Background: a painted steel mast on an indoor machine carries a signal lamp and a tape roll. It is a rectangular tube, open at the top, with leads inside that leave it further down.

The part needed closes that open end for good.
- Tube outside: 60 x 40 mm, corner radius 4 mm.
- Tube wall: 2.5 mm, so the opening is 55 x 35 mm.
- The end is cut square. Nothing stands on it, and it bears no load beyond a hand's touch.
- It must not stick out past the tube's sides, and it gets the same coat of paint as the mast.
- 60 are needed a year.

Since the mast is steel and painted anyway, the simplest closure is a small plate of the same S235, welded on before coating. A push-in plastic plug would also close the tube, but it could be pulled out and would not take the paint.

The plate is laser-cut from 2 mm sheet, 58 x 38 mm with 3 mm corners. That is 1 mm inside the tube's outline all round. The step gives the weld a corner to lie in, so the bead need not be ground back to keep within the sides. The plate still covers the opening by 1.5 mm on each side and rests on the wall while it is tacked. It has no holes, because the leads leave the mast further down.

The part in build123d (millimetres):

```python
"""Mast cap."""

from build123d import *

TUBE_R = 4
SHEET = 2
MAST = (60, 40)

with BuildPart() as cap:
    with BuildSketch():
        RectangleRounded(MAST[0] - 2, MAST[1] - 2, TUBE_R - 1)
    extrude(amount=SHEET)

result = cap.part
```
